In a preloaded pair of ball nuts, this one passes thrust in one direction, up to 9.77 kN, to a spacer, with 7.8 N m going through a key to its partner, which alone centres the pair in a 40 mm H7 bore. Its 3.175 mm balls run on a 25.5 mm circle over a 25 mm shaft, in three one-turn circuits of 5 mm right-hand lead. From its outer end (z 0, angles right-handed), the track crosses 0° at z 16.5; round-ended return pieces, at most 16.84 × 6.34 mm, lean 25° against the helix at z 14, 20.67 and 27.33, at 0°, 120° and 240°; the spacer's 35.9 mm spigot bears at z 34.25 and its rim starts at 35.2; the 5 mm key, underside at radius 16.7, starts at z 27 at 60°; a 32.9 mm wiper fills z 0.5 to 5.5, under M3 screws at z 2.5, 0° and 180°; 1,000 yearly.

Since the partner does the centring, the outside is 39.8 mm and floats 0.1 mm clear of the bore all round. That still leaves 5.5 mm of wall outside the track.

I use 16MnCr5: turned and grooved in one chucking, milled and tapped soft, carburized, then lapped in the track. The track is a Gothic arch that the balls touch at about 45°.

The nut ends at 35 mm, 0.2 mm short of the spacer's rim, so thrust passes only through the floor of a 36 mm recess, 0.75 mm deep. Three 17 × 6.5 mm windows take the return pieces with at least 0.08 mm for glue. The keyway at 60° falls midway between two windows and keeps 2.3 mm of metal over the track. It is 4.98 mm wide, so the key goes in tight. At the outer end a 33 mm step, 5.5 mm deep, holds the wiper.

The model, in build123d:

```python
"""Plain nut."""

from math import cos, radians, sin
from build123d import *

LEAD = 5
BALL_D = 3.175
BALL_CIRCLE = 25.5
ARCH_R, CONTACT = 1.65, 45  # Gothic arch, square to the helix; a ball bears at this angle once the play is out
ARCH_END = 75  # degrees up from the root; from there a chamfer runs to the crest
END_PLAY = 0.01  # of one nut alone
PRELOAD = END_PLAY / 2 + 0.003  # the spacer, ground to suit, pushes each nut so far out of step: 0.75 kN
CROSSING, LIFT = 35, 1.5  # a ball crosses the crest within +-35 degrees and rises so far
TRACK_R = BALL_CIRCLE / 2
EDGE = 0.5
HOUSING_D = 40  # the slide's bore, H7
BARREL_D = HOUSING_D - 0.02  # g6
PLAIN_D = HOUSING_D - 0.2  # clear of the housing, so that only the flanged nut locates
BORE_D = 26
PLAIN_L = 35
NUT_GAP = 4
JOINT_AT = PLAIN_L + NUT_GAP / 2
RECESS_D, RECESS_DEPTH = 36, 0.75  # in each nut's face: it centres the halves and shuts them in
KEY_L, KEY_W, KEY_H, KEY_FLOOR, KEY_ANGLE = 20, 5, 3, 16.7, 60  # sizes of DIN 6885-3 A
KEY_SEAT_L, KEY_SEAT_W = KEY_L + 0.4, KEY_W - 0.02  # P9; the key is ground to suit the hardened seat, and the housing shuts it in
WINDOW_L, WINDOW_W, WINDOW_SLANT, FIRST_WINDOW = 17, 6.5, 25, 14
WINDOW_STEP = 480
PLAIN_WINDOWS = [k * WINDOW_STEP for k in range(3)]
CHANNEL_R = 1.8
CHANNEL_DRAFT = 4
LEAD_IN, LEAD_IN_R = 10, 1.55  # over +-10 degrees at each mouth the channel narrows on into the nut's track
SEAT_D, SEAT_DEPTH = 33, 5.5
SET_D, SET_FROM_END, SET_ANGLES = 3, 2.5, (0, 180)  # M3
PHASE = FIRST_WINDOW + LEAD / 2
PLAIN_PHASE = (PHASE - PRELOAD) % LEAD
STANDING = (Align.CENTER, Align.CENTER, Align.MIN)


def polar(r, angle, z=0):
    return Vector(r * cos(radians(angle)), r * sin(radians(angle)), z)


def arch(angle, gap=0):
    """A point of the Gothic arch, angle degrees up from its root: X deep from the ball circle, Y off the middle."""
    return polar(ARCH_R - gap, angle) - polar(ARCH_R - BALL_D / 2, CONTACT) + (0, END_PLAY / 4)


def groove_turn(side, gap=0):
    """One turn of the ball groove; side is -1 in the shaft and 1 in a nut."""
    knee = arch(ARCH_END, gap)
    with BuildPart() as turn:
        with BuildLine() as path:
            helix = Helix(LEAD, LEAD, TRACK_R)
        with BuildSketch(Plane(helix @ 0, x_dir=(side, 0, 0), z_dir=helix % 0)):
            with BuildLine():
                ThreePointArc((arch(0, gap).X, 0), arch(CONTACT, gap), knee)
                Polyline(knee, (0, knee.X + knee.Y), (0, 0))
                mirror(about=Plane.XZ)
            make_face()
        sweep(path=path.line, is_frenet=True)
    return turn.part


def leads(phase, start, end):
    """A place for each turn of a groove that runs right through from start to end."""
    first = start - (start - phase) % LEAD - LEAD
    return [Pos(Z=first + k * LEAD) for k in range(int((end - first) / LEAD + 1.5))]


def window_place(angle):
    """Where a circuit lies in the nut; its deflector points along +X."""
    return Pos(Z=FIRST_WINDOW + LEAD * angle / 360) * Rot(Z=angle)


def ball_centre(angle):
    """A point of a circuit, angle degrees on from the middle of its deflector."""
    over = radians(90) * sin(radians(90) * max(-1, min(1, angle / CROSSING)))
    return polar(TRACK_R + LIFT * cos(over), angle, LEAD * (angle / 360 - sin(over) / 2))


def radial(r, angle, z):
    """A place whose Z points away from the axis."""
    return Rot(Z=angle) * Pos(r, 0, z) * Rot(Y=90)


def nut_from(blank, start, phase, windows):
    """Cuts ball groove, windows, lead-ins and link keyway into a blank that begins at start in the double nut."""
    turn, channel = groove_turn(1), return_channel()
    places = [Pos(Z=-start) * window_place(angle) for angle in windows]
    with BuildPart() as nut:
        add(blank)
        with Locations(*leads(phase, 0, blank.bounding_box().max.Z)):
            add(turn, mode=Mode.SUBTRACT)
        with BuildSketch(*[place * Plane.YZ.location for place in places]):
            SlotOverall(WINDOW_L, WINDOW_W, rotation=-WINDOW_SLANT)
        extrude(amount=BARREL_D, mode=Mode.SUBTRACT)
        with Locations(*places):
            add(channel, mode=Mode.SUBTRACT)
        with BuildSketch(radial(KEY_FLOOR, KEY_ANGLE, JOINT_AT - start)):
            SlotOverall(KEY_SEAT_L, KEY_SEAT_W)
        extrude(amount=2 * KEY_H, mode=Mode.SUBTRACT)
    return nut.part


def return_channel():
    """The S-shaped room through which the balls cross the crest, open toward the shaft and tapered at both ends."""
    end = CROSSING + LEAD_IN
    with BuildPart() as channel:
        for angle in range(-end, end + 1, 5):
            radius = LEAD_IN_R + (CHANNEL_R - LEAD_IN_R) * min(1, (end - abs(angle)) / (2 * LEAD_IN))
            shoulder = polar(radius, CHANNEL_DRAFT)
            foot = shoulder + polar(1.5 * LIFT, CHANNEL_DRAFT - 90)
            ahead = ball_centre(angle + 0.1) - ball_centre(angle - 0.1)
            with BuildSketch(Plane(ball_centre(angle), x_dir=Vector(1, 0, 0).cross(ahead), z_dir=ahead)):
                with BuildLine():
                    ThreePointArc(shoulder, (0, radius), (-shoulder.X, shoulder.Y))
                    Polyline(shoulder, foot, (-foot.X, foot.Y), (-shoulder.X, shoulder.Y))
                make_face()
        loft()
    return channel.part


with BuildPart() as blank:
    Cylinder(PLAIN_D / 2, PLAIN_L, align=STANDING)
    with Locations(Rot(X=180)):
        CounterBoreHole(BORE_D / 2, SEAT_D / 2, SEAT_DEPTH)
    ends = blank.edges().filter_by(GeomType.CIRCLE).group_by(Axis.Z)
    chamfer(ends[0] + ends[-1], EDGE)
    with Locations((0, 0, PLAIN_L)):
        Hole(RECESS_D / 2, RECESS_DEPTH)
    with Locations(*[radial(PLAIN_D / 2, angle, SET_FROM_END) for angle in SET_ANGLES]):
        Hole(SET_D / 2, PLAIN_D / 4)

result = nut_from(blank.part, 0, PLAIN_PHASE, PLAIN_WINDOWS)
```
